- Job: frame of a small electric slide. It holds the guide's tracks and encloses the screw drive. 3,000 a year.
- Datum: underside and centreline. Length 184 mm between two end covers.
- Drive axis 22.5 mm up; a 27.4 mm ring travels along it.
- Covers: 28.98 mm pilots, 3 mm long, on that axis. Screws on a 32.5 mm square round it: M4 reaching 8.4 mm in at the front, M6 reaching 12 mm at the rear.
- Two steel track strips, 4 x 7.2 mm, centred 49 mm up, backs 17.9 mm off centre, true within 0.01 mm to each other.
- Moving table between them: 28 mm wide at the top, underside at 44 mm, top at 56 mm.
- Base: M5 with 7 mm centring sleeves, 25 mm across, 60 mm along.
- Sides: switches for 8 mm T-slots; profile clamps.
- The drive displaces 23 cm³ of air a stroke; filter disc 5 x 2 mm.
- Guide load 631 N or 16.3 N m; 0 to 60 °C.
- Width 50 mm at most.

A constant section with slots on both sides calls for an extrusion, and 3,000 a year carry the die. 6063-T6 extrudes cleanly and anodises well. Hollows round the bore, with webs of about 2 mm, save weight.

The 28 mm bore stays as extruded, since the 27.4 mm ring runs free in it. Only its ends are bored, to 29 H7 and 3.5 mm deep, to centre the covers.

No milled seat holds 0.01 mm over this length at a fair price. The track seats are therefore 7.6 mm high with their backs 18.1 mm off centre. That leaves 0.2 mm on three sides for epoxy, which sets while a master holds the strips. The base is milled first and locates the seats.

The channel is 29.2 mm wide, 0.6 mm clear of the table on each side. A 4 mm breather opens in the floor of one clamp groove, where the filter disc sits in a 4.9 mm press seat, 0.4 mm below the floor. It lies 10 mm from the rear end, and a clamp there would cover it: keep clamps off the last 15 mm of that groove.

CAD program (CadQuery, mm):

```python
"""Housing. Z runs back from the front end, X across from the centreline, Y up from the underside."""

import math
import cadquery as cq

WIDTH = 44.5
HEIGHT = 56
AXIS_H = 22.5
HOUSING_L = 184
BOLT_SQUARE = 32.5  # square of the cover screws: four M4 in front, four M6 at the rear
CORNERS = [(i * BOLT_SQUARE / 2, AXIS_H + j * BOLT_SQUARE / 2) for i, j in ((1, 1), (-1, 1), (-1, -1), (1, -1))]
PITCH = {3: 0.5, 4: 0.7, 5: 0.8, 6: 1}  # ISO metric coarse
DRILL_POINT = 140
MOUNT_M = 5
SEAT_D, SEAT_DEPTH = 7, 1.6  # H7 seat for a 7 mm centring sleeve
LEAD_IN = 0.3
BALL_Y, BALL_H = 12.9, 49
GUIDE_GAP = 2  # between the table's flank and the raceway
RACE_T = 4
RACE_H = 7.2
BOND = 0.2  # toughened epoxy on three sides of each raceway: it takes up the errors of the seat, and the unlike growth of steel and aluminium
TABLE_T = 12
HOUSING_H = 55.3
CHANNEL_W = 29.2
CHANNEL_FLOOR = HEIGHT - TABLE_T - 0.5
RACE_SEAT_Y = BALL_Y + GUIDE_GAP / 2 + RACE_T + BOND
RACE_SEAT_H = RACE_H + 2 * BOND
BORE_D = 28
WEB = 2  # round the hollows of the profile
SLOT_H, SLOT_W, SLOT_INSIDE, SLOT_LIP = 29, 5.2, 6.6, 1.2  # 8 mm T-slot for proximity switches
GROOVE_H, GROOVE_W, GROOVE_INSIDE, GROOVE_LIP = 14.4, 5.4, 6.8, 1.8  # for profile clamps
SLOT_DEPTH = 4.6
SHOULDER_H, SHOULDER_IN, FLUTE_IN = 50.2, 1.2, 2  # the fluted top edge
RIB_CUT_L, RIB_CUT_DEPTH, RIB_CUT_R = 4, 4.2, 3.048
PILOT_D = 29
PILOT_L = 3
PILOT_SEAT_L = PILOT_L + 0.5
BREATHER_D, BREATHER_AT = 4, 174  # from the screw chamber to the floor of the clamp groove on the +X side
FILTER_SEAT_D, FILTER_SEAT = 4.9, 2.4
FRONT_M, FRONT_DEPTH = 4, 10
REAR_M, REAR_DEPTH = 6, 13.5
FOOT_Y, FOOT_PITCH, FOOT_DEPTH = 12.5, 60, 8.5
FOOT_HOLES = [(s * FOOT_Y, HOUSING_L / 2 + k * FOOT_PITCH) for s in (1, -1) for k in (-1, 0, 1)]


def outline(corners):
    """A sketch through (x, y) or (x, y, radius) corners."""
    points = [tuple(c[:2]) for c in corners]
    sketch = cq.Sketch().polygon([*points, points[0]])
    for c in corners:
        if len(c) > 2:
            sketch.reset().vertices(cq.selectors.NearestToPointSelector((c[0], c[1], 0))).fillet(c[2])
    return sketch.reset()


def both_sides(half):
    """The corners of a right half, followed by their mirror images."""
    return [*half, *((-c[0], *c[1:]) for c in reversed(half))]


def drill_depth(m, depth):
    """Depth of the core hole under a blind thread."""
    return depth + 1.5 * PITCH[m] + 0.1


def point_length(d):
    return d / 2 / math.tan(math.radians(DRILL_POINT / 2))


def hole(*steps, point=False, lead_in=LEAD_IN):
    """A stepped hole from z = 0 downward: (diameter, depth) from the mouth on."""
    r = steps[0][0] / 2
    profile, top = [(0, 0), (r + lead_in, 0)], lead_in
    for d, depth in steps:
        profile += [(d / 2, -top), (d / 2, -depth)]
        top = depth
    profile.append((0, -top - point * point_length(steps[-1][0])))
    return cq.Workplane("XZ").polyline(list(dict.fromkeys(profile))).close().revolve(360, (0, 0), (0, 1))


def tapped(m, depth, *mouth):
    """A blind tapped hole with its core hole, under the steps of its mouth."""
    return hole(*mouth, (m, depth), (m - PITCH[m], drill_depth(m, depth)), point=True)


def cut_holes(body, cutter, direction, points):
    """Cut holes at points, with their mouths looking along direction."""
    for p in points:
        place = cq.Location(cq.Plane(origin=p, normal=direction))
        body = body.cut(cq.Workplane(obj=cutter.val().moved(place)))
    return body


def side_slot(level, width, inside, lip, r):
    """Corners of a lipped slot in the right side, from below."""
    side, back = WIDTH / 2, WIDTH / 2 - SLOT_DEPTH
    low = [(side, -width / 2, 0.4), (side - lip, -width / 2, 0.3), (side - lip, -inside / 2, 0.3), (back, -inside / 2, r)]
    return [*((x, level + y, e) for x, y, e in low), *((x, level - y, e) for x, y, e in reversed(low))]


def housing_section():
    """The outline of the extruded section."""
    side, wall = WIDTH / 2, CHANNEL_W / 2
    seat, back = RACE_SEAT_H / 2, RACE_SEAT_Y
    half = [
        (side, 0, 0.6),
        *side_slot(GROOVE_H, GROOVE_W, GROOVE_INSIDE, GROOVE_LIP, 2.2),
        *side_slot(SLOT_H, SLOT_W, SLOT_INSIDE, SLOT_LIP, 0.6),
        (side, SHOULDER_H, 0.3),
        (side - SHOULDER_IN, SHOULDER_H, 0.3),
        (side - SHOULDER_IN, SHOULDER_H + 0.8, 0.3),
        (side - FLUTE_IN, SHOULDER_H + 1.2, 0.4),
        (side - FLUTE_IN, HOUSING_H - 2.4, 0.4),
        (side - SHOULDER_IN, HOUSING_H - 1.8, 0.4),
        (side - SHOULDER_IN, HOUSING_H, 1),
        (wall, HOUSING_H, 0.4),
        (wall, BALL_H + seat),
        (back, BALL_H + seat),
        (back, BALL_H - seat),
        (wall, BALL_H - seat),
        (wall, CHANNEL_FLOOR, 0.5),
    ]
    return outline(both_sides(half))


def profile_hollows():
    """The hollows round the bore, over the full length."""
    r = BORE_D / 2 + WEB

    def reach(offset):
        return math.sqrt(r**2 - offset**2)

    # below the bore
    x = (2 * FOOT_Y - SEAT_D - WEB) / 2
    lower = (
        cq.Workplane("XY")
        .moveTo(-x, WEB)
        .lineTo(x, WEB)
        .lineTo(x, AXIS_H - reach(x))
        .threePointArc((0, AXIS_H - r), (-x, AXIS_H - reach(x)))
        .close()
        .extrude(HOUSING_L)
    )
    # under the channel floor
    x0, top = WEB / 2, CHANNEL_FLOOR - WEB
    x1 = x0 + (BOLT_SQUARE - REAR_M - 3 * WEB) / 2
    middle = (x0 + x1) / 2
    upper = (
        cq.Workplane("XY")
        .moveTo(x0, top)
        .lineTo(x0, AXIS_H + reach(x0))
        .threePointArc((middle, AXIS_H + reach(middle)), (x1, AXIS_H + reach(x1)))
        .lineTo(x1, top)
        .close()
        .extrude(HOUSING_L)
    )
    # between the side slots
    x = WIDTH / 2 - WEB
    y0 = GROOVE_H + GROOVE_INSIDE / 2 + WEB
    y1 = SLOT_H - SLOT_INSIDE / 2 - WEB
    flank = (
        cq.Workplane("XY")
        .moveTo(x, y0)
        .lineTo(x, y1)
        .lineTo(reach(y1 - AXIS_H), y1)
        .threePointArc((r, AXIS_H), (reach(y0 - AXIS_H), y0))
        .close()
        .extrude(HOUSING_L)
    )
    right = upper.union(flank)
    return right.union(right.mirror("YZ")).union(lower).edges("|Z").fillet(1)


housing = (
    cq.Workplane("XY")
    .placeSketch(housing_section())
    .extrude(HOUSING_L)
    .cut(profile_hollows())
    .moveTo(0, AXIS_H)
    .circle(BORE_D / 2)
    .cutThruAll()
)

# the rib between the slots stops short of the front cover
inner = WIDTH / 2 - RIB_CUT_DEPTH
rib_cut = (
    cq.Workplane("XY")
    .box(WIDTH - inner, SLOT_H - GROOVE_H, RIB_CUT_L, centered=False)
    .edges("|Y and <X and >Z")
    .fillet(RIB_CUT_R)
    .translate((inner, GROOVE_H, 0))
)
housing = housing.cut(rib_cut).cut(rib_cut.mirror("YZ"))

# seats and threads for the covers
for z, way, m, depth in ((0, -1, FRONT_M, FRONT_DEPTH), (HOUSING_L, 1, REAR_M, REAR_DEPTH)):
    housing = cut_holes(housing, hole((PILOT_D, PILOT_SEAT_L)), (0, 0, way), [(0, AXIS_H, z)])
    housing = cut_holes(housing, tapped(m, depth), (0, 0, way), [(x, y, z) for x, y in CORNERS])

# breather with the seat of its filter
breather = hole((FILTER_SEAT_D, SLOT_DEPTH + FILTER_SEAT), (BREATHER_D, WIDTH / 2), lead_in=0)
housing = cut_holes(housing, breather, (1, 0, 0), [(WIDTH / 2, GROOVE_H, BREATHER_AT)])

# mounting threads with centring seats
mount = tapped(MOUNT_M, FOOT_DEPTH, (SEAT_D, SEAT_DEPTH))
housing = cut_holes(housing, mount, (0, -1, 0), [(x, 0, z) for x, z in FOOT_HOLES])

result = housing
```
